A coil spring stands between a rocking wheel arm and the steel deck above it, and is too slender to stand by itself. Design what holds it at the top.

Datum: the deck's underside, on the spring's axis. The deck is 3 mm thick, with a 6.6 mm hole for an M6 x 12 screw from above. The spring is 20 mm outside and 15.6 mm inside, 142 mm long when free, 1.76 N/mm, and must press with 84 N at rest. Its foot stands on the arm, 97.5 mm below the deck.

Inside the spring, a rubber buffer on the arm, 15 mm across at its foot and 12.6 mm at its top, reaches up to 82.5 mm below the deck. The arm may rise 23 mm here; then the buffer must meet a firm end, with up to 230 N in a knock. As it rises, the spring's foot also shifts about 3 mm sideways. It works dry for years, 600 a year.

Free length over mean diameter is 142 / 17.8 = 8, so the spring would buckle without a core. One turned piece of 6061 is seat, core and stop together.

For 84 N the spring must be compressed by 48 mm, to about 94.5 mm. With 97.5 mm to fill, that leaves a collar 3 mm thick and 20 mm across. Below it, a spigot of 15 mm centres the top coils with 0.6 mm of play.

The stem then narrows to 12 mm through a short cone, which gives the coils 1.8 mm all round as the foot shifts. Near the top of the travel they may still rub on the bare aluminium; its wear is to be tested.

The buffer starts 82.5 mm down and may rise 23 mm, so the guide is 59.5 mm long and its flat end is the stop. The M6 thread is 11 mm deep; the screw reaches 9 mm in.

The model, in CadQuery:

```python
"""Spring guide. Its free lower end lies on z = 0, and the deck's underside on z = GUIDE_L."""

import math
import cadquery as cq

GUIDE_TAP = (6, 11, 15)
BUFFER_D = 15
SPRING_D = 20
GUIDE_D, GUIDE_SPIGOT, GUIDE_COLLAR, GUIDE_L = 12, 15, 3, 59.5


def tan(degrees):
    return math.tan(math.radians(degrees))


def turned(profile):
    """The half section through (radius, z) points, to revolve about z."""
    return cq.Workplane("XZ").polyline(profile).close()


def tapped(d, depth, core_depth):
    """A blind tapped hole that goes down from z = 0, with its drill's point."""
    core = (d - {3: 0.5, 4: 0.7, 5: 0.8, 6: 1, 8: 1.25}[d]) / 2
    profile = [(0, 0), (d / 2, 0), (d / 2, -depth), (core, -depth), (core, -core_depth), (0, -core_depth - core / tan(59))]
    return turned(profile).revolve(360, (0, 0, 0), (0, 1, 0))


SPIGOT_Z = GUIDE_L - GUIDE_COLLAR - GUIDE_SPIGOT  # the spigot centres the spring, the stem keeps it straight, and its end meets the buffer
GUIDE_PROFILE = [(GUIDE_D / 2 - 1, 0), (GUIDE_D / 2, 1), (GUIDE_D / 2, SPIGOT_Z - 5), (BUFFER_D / 2, SPIGOT_Z), (BUFFER_D / 2, GUIDE_L - GUIDE_COLLAR),
                 (SPRING_D / 2, GUIDE_L - GUIDE_COLLAR), (SPRING_D / 2, GUIDE_L)]

guide = (
    turned([(0, 0), *GUIDE_PROFILE, (0, GUIDE_L)])
    .revolve(360, (0, 0, 0), (0, 1, 0))
    .cut(tapped(*GUIDE_TAP).translate((0, 0, GUIDE_L)))
)

result = guide
```
